The rotor of a two-pole 12 V brushed motor needs an iron core that carries the winding and gives 0.055 N m at about 5,000 rpm. It turns inside ferrite magnets that leave a bore of 24.7 mm over 42 mm of length, with about 0.3 T at their faces, and is bonded to a ground shaft of 3.004 mm; the commutator has seven bars, one for each coil. The motor runs a quarter of the time in a closed can, and 50,000 cores are needed a year.

The field in the core reverses with every half turn, so solid steel would heat up. I stack 76 stamped sheets of 0.5 mm to 38 mm, 2 mm short of the magnets at each end, and interlock them in the press. An epoxy coat insulates the slots.

The outside is 24 mm, which leaves 0.35 mm to the magnets. Seven slots match the seven bars, and an odd number cogs less between two poles.

Each tooth gathers the flux of 75.4 / 7 = 10.8 mm of rim: 10.8 x 0.3 / 2.2 = 1.5 T in its 2.2 mm width. The ring between shaft and slots, 2.5 mm thick, also runs at about 1.5 T. The rest is room for copper, from 4 to 10.8 mm radius, and wire enters by 1.6 mm openings.

The bore is 3.03 mm, a thin gap for adhesive. The torque shears the bond with only 0.1 MPa.

CAD program (build123d, mm):

```python
"""Armature core."""

from build123d import *

SHAFT_GLUE = 3.03
CORE_D = 24
CORE_L = 38
SLOTS = 7
TOOTH_W = 2.2
SLOT_R = (4, 10.8)
CUT = Mode.SUBTRACT


def slot_outline(liner=0):
    with BuildSketch() as slots:
        Circle(SLOT_R[1] - liner)
        Circle(SLOT_R[0] + liner, mode=CUT)
        with PolarLocations(CORE_D / 4, SLOTS):
            Rectangle(CORE_D / 2, TOOTH_W + 2 * liner, mode=CUT)
    return slots.sketch


with BuildPart() as core:
    with BuildSketch():
        Circle(CORE_D / 2)
        Circle(SHAFT_GLUE / 2, mode=CUT)
        add(slot_outline(), mode=CUT)
        with PolarLocations(CORE_D / 2, SLOTS, 180 / SLOTS):
            Rectangle(4, 1.6, mode=CUT)
    extrude(amount=CORE_L)

result = core.part
```
